Snips with two levers in series use two of these, one turned over. Datum: the handle pivot at (0, 0) in the handle's centre plane; x runs back toward the hand, y outward.

- 5.88 mm screws pass at the pivot and at (31, 12.5).
- The second screw carries a blade tail and a spacer side by side, 9.9 mm wide together, and needs support on both sides.
- At the pivot the twin handle shares the screw. Its centre plane lies 1.7 mm to one side.
- Opening stop: a blade shoulder at x = 26.3, y = 22 to 24 when shut, reached after the handle turns 7.75° about the tail screw.
- Closing stop: the other blade's flat, near (30, −3) when shut.
- A grip 21 mm thick slides on from behind, up to x = 69, and must not pull off.
- The hand presses with up to 356 N at x = 140.
- Quantity: 100,000 a year, for outdoor use.

A channel supports the tail screw on both sides and stays light. It is pressed from 1.6 mm C45, 10 mm wide inside, then pierced through both cheeks in line, hardened to 36 HRC and blackened. With 1.6 mm walls and a 1.7 mm offset, the ears of the twins interleave with 0.1 mm between them.

The back starts at x = 28, where its front edge meets the blade's shoulder. The straight inner edge of the cheeks takes the closing stop.

Around x = 66 the back bends gently, on a 120 mm radius, into a tang that ends at x = 171. The tang narrows by 0.6° a side, so the grip goes on loosely until near the end. Three barbs on each cheek, 0.6 mm high and steep in front, hold it. Bending at 356 N is about 200 MPa in the tang, far below yield.

The part in FreeCAD (millimetres):

```python
"""Handle."""

import math
import FreeCAD as App
import Part
from FreeCAD import Vector

HANDLE_PIVOT = 23  # behind the blade pivot
TAIL_X, TAIL_Y = 54, 12.5  # tail screws
ARM = TAIL_X - HANDLE_PIVOT
LINK_HOLE = 6
SHEET_T = 1.6
CHANNEL_W = 10
BEND_R = 3.2
HANDLE_W = CHANNEL_W + 2 * SHEET_T
EAR_R, EAR_Y = 8, 1
BACK_START, BACK_FALL = (28, 25.1), 7.5
KNEE_X, KNEE_R, TANG_RISE, TANG_END = 66, 120, 3, 171
TANG_TAPER = 0.6
EAR_EDGE = (-1.5, 8.9), (4, 10), (27.4, 20.3)
CHEEK_EDGE = (1.5, -6.9), (71, 7), (112, 13.7), (TANG_END, 18.5)  # inside the grip
BARBS, BARB_FROM, BARB_PITCH, BARB_L, BARB_H = 3, 12, 10, 3, 0.6  # on the tang's steep edge; they snap into windows in the grip's core


def tan(degrees):
    return math.tan(math.radians(degrees))


def polar(length, degrees):
    a = math.radians(degrees)
    return Vector(length * math.cos(a), length * math.sin(a), 0)


def back_line():
    """The back's line, drawn on past both ends of the part: its start, both ends of the knee's arc, its end."""
    knee = Vector(KNEE_X, BACK_START[1] - (KNEE_X - BACK_START[0]) * tan(BACK_FALL), 0)
    setback = KNEE_R * tan((BACK_FALL + TANG_RISE) / 2)
    return (
        knee - polar(90, -BACK_FALL),
        knee - polar(setback, -BACK_FALL),
        knee + polar(setback, TANG_RISE),
        knee + polar(120, TANG_RISE),
    )


def channel(inset, depth=45, taper=TANG_TAPER):
    """All that the handle's back and cheeks enclose, inset from their outside. Behind the knee it tapers."""
    start, knee_in, knee_out, end = back_line()

    def section(origin, angle, width):
        w = width / 2 - inset
        r = BEND_R + SHEET_T - inset
        m = r * (1 - math.sqrt(0.5))  # from the corner to the middle of the bend

        def at(across, down):
            return origin + polar(down, angle - 90) + Vector(0, 0, across)

        curves = [
            Part.LineSegment(at(-w, depth), at(-w, inset + r)),
            Part.Arc(at(-w, inset + r), at(-w + m, inset + m), at(-w + r, inset)),
            Part.LineSegment(at(-w + r, inset), at(w - r, inset)),
            Part.Arc(at(w - r, inset), at(w - m, inset + m), at(w, inset + r)),
            Part.LineSegment(at(w, inset + r), at(w, depth)),
            Part.LineSegment(at(w, depth), at(-w, depth)),
        ]
        return Part.Wire([c.toShape() for c in curves])

    front = Part.Face(section(start, -BACK_FALL, HANDLE_W)).extrude(knee_in - start)
    knee_centre = knee_in + polar(KNEE_R, 90 - BACK_FALL)
    knee = Part.Face(section(knee_in, -BACK_FALL, HANDLE_W)).revolve(
        knee_centre, Vector(0, 0, 1), BACK_FALL + TANG_RISE
    )
    end_w = HANDLE_W - 2 * (end - knee_out).Length * tan(taper)
    tang = Part.makeLoft(
        [section(knee_out, TANG_RISE, HANDLE_W), section(end, TANG_RISE, end_w)], True, True
    )
    return front.fuse(knee).fuse(tang).removeSplitter()


def cheek_outline():
    front = Vector(*EAR_EDGE[2], 0) + polar(12, 90 - BACK_FALL)
    ear = Part.Arc(
        Vector(*CHEEK_EDGE[0], -HANDLE_W),
        Vector(-EAR_R, EAR_Y, -HANDLE_W),
        Vector(*EAR_EDGE[0], -HANDLE_W),
    ).toShape()
    points = [*EAR_EDGE, (front.x, front.y), (TANG_END, front.y), *CHEEK_EDGE[::-1]]
    rest = Part.makePolygon([Vector(x, y, -HANDLE_W) for x, y in points])
    cheek = Part.Face(Part.Wire([ear, *rest.Edges])).extrude(Vector(0, 0, 2 * HANDLE_W))
    corner = Vector(*EAR_EDGE[1], 0)
    edge = min(cheek.Edges, key=lambda e: e.CenterOfMass.distanceToPoint(corner))
    return cheek.makeFillet(20, [edge])


def barbed_cheek():
    cheek = cheek_outline()
    (x0, y0), (x1, y1) = CHEEK_EDGE[1:3]
    # x points along the tang's edge
    edge = App.Placement(
        Vector(x0, y0, -HANDLE_W),
        App.Rotation(Vector(0, 0, 1), math.degrees(math.atan2(y1 - y0, x1 - x0))),
    )
    for k in range(BARBS):
        x = BARB_FROM + k * BARB_PITCH
        corners = [(x, 1), (x, -BARB_H), (x + 2 * BARB_L, BARB_H), (x, 1)]
        outline = Part.makePolygon([edge.multVec(Vector(u, v, 0)) for u, v in corners])
        barb = Part.Face(outline).extrude(Vector(0, 0, 2 * HANDLE_W))
        cheek = cheek.fuse(barb)
    return cheek.removeSplitter()


link_holes = [
    Part.makeCylinder(LINK_HOLE / 2, 2 * HANDLE_W, Vector(x, y, -HANDLE_W))
    for x, y in [(0, 0), (ARM, TAIL_Y)]
]

result = channel(0).cut(channel(SHEET_T)).common(barbed_cheek())
for hole in link_holes:
    result = result.cut(hole)
result = result.removeSplitter()
Part.show(result)
```
